Three compressed-air tubes for the gripper are joined at the back of a robot's base. This bracket holds their bulkhead unions outside the rear panel. Positions: mm across from the panel's centre, and up from the table.

- Fixing: two M3 screws through the panel at ±21 across, 101 up.
- Three unions in a row for 6 mm tube, upright, with M14 x 1 thread. Their hexagons and nuts are 17 across flats; the thread clamps up to 5 mm.
- A spanner must turn each union's nut, and the tubes must leave upwards and downwards.
- Below, a cable connector reaches up to 73.
- Load: 50 N of pull on each tube, all three at once.
- Dry, indoors.

Quantity: 1,000 a year.

Upright unions need a level shelf, and the panel offers an upright face, so the bracket is an angle. It is laser cut from 2 mm DC01 steel and bent once, at an inside radius of 2 mm.

The shelf's top is 114 mm up, and the flange hangs down from it to 95 mm, well above the connector. The unions stand 30 mm apart. Their hexagons measure 19.6 mm over the corners, so 10.4 mm stays free between them. Their 14.5 mm holes lie 19 mm from the panel, and the shelf runs out to 34 mm.

The spacing lets a common open spanner turn the nuts. Its 17 mm head is about 36 mm wide, so it needs 18 mm from the nut's middle, and the next nut's corner stands at 20.2 mm. With the unions 22 mm apart, that corner would stand at 12.2 mm, 5.8 mm too near. The spanner comes in from the shelf's free side, so that its open jaws, and not its width, face the flange. The bracket is 86 mm wide, which leaves 13 mm from the outer unions' middles to its ends.

Three pulls of 50 N at 18 mm from the flange's middle make 2,700 N mm. At the screw holes, where 79 mm of width is left, that gives about 51 MPa, under half the yield stress of this steel. The free corners have R3, since hands work there.

The part in FreeCAD (millimetres):

```python
"""Air bracket.

x = 0 is the panel's outer face, y = 0 its centre, and z = 0 the shelf's top, 114 above the table.
BASE_REAR, AIR_X and AIR_END count from the robot's first axis, 143 in front of the panel's outer face.
"""

import math
import FreeCAD as App
import Part
from FreeCAD import Vector

CLEAR = {3: 3.4, 4: 4.5, 5: 5.5, 6: 6.6}
SHEET, PLATE = 2, 3  # thin and thick sheet; each bends at one thickness
BASE_REAR = 140
AIR_Z, AIR_X, AIR_END, AIR_HALF, AIR_FOOT = 114, 162, 177, 43, 95
AIR_JOINTS, AIR_THREAD, AIR_SCREWS = (-30, 0, 30), 14, [(-21, 101), (21, 101)]  # an open spanner passes between the joints' nuts

PANEL_X = BASE_REAR + PLATE
end = AIR_END - PANEL_X
foot = AIR_FOOT - AIR_Z
bend = 2 * SHEET  # outside radius, and the bend axis's distance from both outer faces


def point(x, z):
    """A point of the profile, on the bracket's -y side."""
    return Vector(x, -AIR_HALF, z)


def bend_middle(radius):
    """The middle of a bend arc."""
    d = radius * math.sqrt(0.5)
    return point(bend - d, -bend + d)


profile = Part.Wire([
    Part.makeLine(point(0, foot), point(0, -bend)),
    Part.Arc(point(0, -bend), bend_middle(bend), point(bend, 0)).toShape(),
    Part.makeLine(point(bend, 0), point(end, 0)),
    Part.makeLine(point(end, 0), point(end, -SHEET)),
    Part.makeLine(point(end, -SHEET), point(bend, -SHEET)),
    Part.Arc(point(bend, -SHEET), bend_middle(bend - SHEET), point(SHEET, -bend)).toShape(),
    Part.makeLine(point(SHEET, -bend), point(SHEET, foot)),
    Part.makeLine(point(SHEET, foot), point(0, foot)),
])
bracket = Part.Face(profile).extrude(Vector(0, 2 * AIR_HALF, 0))

# the four free corners: the only edges as long as the sheet is thick
corners = [e for e in bracket.Edges if abs(e.Length - SHEET) < 1e-6]
bracket = bracket.makeFillet(3, corners)

holes = [
    Part.makeCylinder((AIR_THREAD + 0.5) / 2, SHEET + 2, Vector(AIR_X - PANEL_X, y, -SHEET - 1))
    for y in AIR_JOINTS
]
holes += [
    Part.makeCylinder(CLEAR[3] / 2, SHEET + 2, Vector(-1, y, z - AIR_Z), Vector(1, 0, 0))
    for y, z in AIR_SCREWS
]
bracket = bracket.cut(holes)

result = bracket
Part.show(result)
```
